A honing guide's setting jig needs a scale that shows where its stop can stand, and for which of three roller ranges. One per guide, 6,000 a year. It must survive water, oil and wiping.

It is glued in a recess 84.0 × 24.6 mm, 0.5 mm deep, corner radius 5.3 mm. Datum: the recess's centre, x along its length. The stop's pointer slides 0.3 mm above the surrounding face, its tip at y = 9.9, pointing to −y.

Stations, x in mm (ranges):
−38.3 (1, 2), −34.3 (1), −31.6 (2), −28.9 (1), −22.7 (1, 2, 3), −14.7 (1, 3), −10.5 (2), −4.3 (1, 3), 7.3 (2, 3), 10.3 (1), 29.1 (3), 36.7 (2).

A user should tell the ranges apart at a glance.

The film is 83.4 × 24 mm with 5 mm corners, which leaves 0.3 mm all round in the recess. At 0.5 mm thick it lies flush, so the pointer passes over it.

Twelve stations serve three ranges, and some serve two or all three. I tell the ranges apart by reach: marks end 3.2 mm from the pointer's edge for range 3, 9.8 mm for range 2 and 15.7 mm for range 1. Where a station serves several, the line is broken by 2.8 mm gaps, and each piece ends at its own range's reach. The pointer covers the first 2.1 mm, so even the shortest mark shows 1.1 mm beyond its tip.

Marks are 1 mm wide and engraved 0.3 mm deep, so wiping can't remove them as it could a print. The material is black PET, which water and oil don't harm. But it is black all through, so bare marks would be black on black and show only by their shadows, which misses the glance that the brief asks for. I therefore fill the 0.3 mm deep marks with white two-part epoxy ink, which stands water and oil too. It is wiped off just below the face, so that cloth and pointer pass over it. One laser engraves the marks and cuts the outline, so the two stay in register.

CAD program (CadQuery, mm):

```python
"""Angle scale."""

import cadquery as cq

FILM = 0.5
ENGRAVE = 0.3  # then filled with white epoxy ink, to just below the face
STATIONS = {25: "21", 29: "1", 31.7: "2", 34.4: "1", 40.6: "321", 48.6: "31", 52.8: "2", 59: "31", 70.6: "32", 73.6: "1", 92.4: "3", 100: "2"}  # x: the ranges read there
TICK_REACH, TICK_BREAK, SCALE_TICK_W = {"3": 3.2, "2": 9.8, "1": 15.7}, 2.8, 1
SCALE_L = 83.4
SCALE_W = 24
SCALE_R = 5
SCALE_X = 63.3


def scale_ticks():
    """(x, from y, to y) of each tick on the angle scale: the longer it reaches, the steeper its range."""
    for x, ranges in STATIONS.items():
        start = 0.4
        for name in ranges:
            yield x - SCALE_X, SCALE_W / 2 - start, SCALE_W / 2 - TICK_REACH[name]
            start = TICK_REACH[name] + TICK_BREAK


length = SCALE_L
width = SCALE_W
corner = SCALE_R
ticks = scale_ticks()

film = cq.Workplane("XY").rect(length, width).extrude(FILM).edges("|Z").fillet(corner)
for x, a, b in ticks:
    tick = cq.Workplane("XY").box(SCALE_TICK_W, a - b, 2 * ENGRAVE).translate((x, (a + b) / 2, FILM))
    film = film.cut(tick)

result = film
```
